- Carries the bending through the inner wing panel of a drone, from the root joint to the tip joint. The panel itself is soft foam.
- Datum: x from the aircraft's centreline, y aft from the nose, z up from the root chord.
- It ends flush with the outer faces of two end ribs, at x 170 and x 682.5. Inner ribs at x 371 to 379 and x 606 to 614 also hold it.
- It must pass behind a joiner sleeve whose rear edge is at y 391, out to x 385, and ahead of a rod sleeve whose front edge is at y 470, from x 604 outward.
- At the outer end the wing's skins are at z 13 and z -21.
- Greatest bending in a 4 g gust: 36 N m, at x 375. A hard landing gives somewhat more.
- 300 a year; mass matters.

Bending comes from both directions, up in a gust and down on landing, so a round tube suits it and can be bought drawn. I take 7075-T6, 20 mm across with a 1 mm wall. Its section modulus is 270 mm³, so 36 N m gives 133 MPa against a yield of 503. It weighs about 86 g.

At the outer end, with its axis at z -2, the tube leaves 5 mm of foam above and 9 mm below. A much thicker one would break through the top.

The two sleeves decide its line. It starts at y 405 and ends at y 456, a slant of 5.7°, and passes each sleeve with about 4 mm of foam between.

Because of that slant, both ends are mitred to lie flush in the ribs' faces. The length along the axis is 515 mm. Sawing and anodising are the only work.

CAD program (FreeCAD, mm):

```python
"""Spar.

The origin is on the tube's axis at its inner end, which lies at x 170, y 405, z -2 of the aircraft.
Here z runs outboard along the tube, x aft and square to it, and y up in the left wing, down in the right.
"""

import math

import FreeCAD as App
import Part
from FreeCAD import Vector

ROOT_X, FIN_X, FIN_T = 170, 684, 3
JOINER_WALL = 1
SPAR = ((ROOT_X, 405), (FIN_X - FIN_T / 2, 456), -2, 20)  # from, to, z, diameter


def spar_way(spar):
    return (Vector(*spar[1]) - Vector(*spar[0])).normalize()


def spar_slant(spar):
    return spar_way(spar).getAngle(Vector(1, 0, 0))


def tube(d, wall, length):
    outer = Part.makeCylinder(d / 2, length)
    return outer.cut(Part.makeCylinder(d / 2 - wall, length))


spar = SPAR

length, d, slant = math.dist(*spar[:2]), spar[3], spar_slant(spar)
blank = tube(d, JOINER_WALL, length + 2 * d).translated(Vector(0, 0, -d))

# Both ends are cut at the slant, higher towards +x
rise = d * math.tan(slant)
profile = Part.makePolygon([
    Vector(-d, -d, -rise),
    Vector(d, -d, rise),
    Vector(d, -d, length + rise),
    Vector(-d, -d, length - rise),
    Vector(-d, -d, -rise),
])
between_ends = Part.Face(profile).extrude(Vector(0, 2 * d, 0))

result = blank.common(between_ends)
Part.show(result)
```
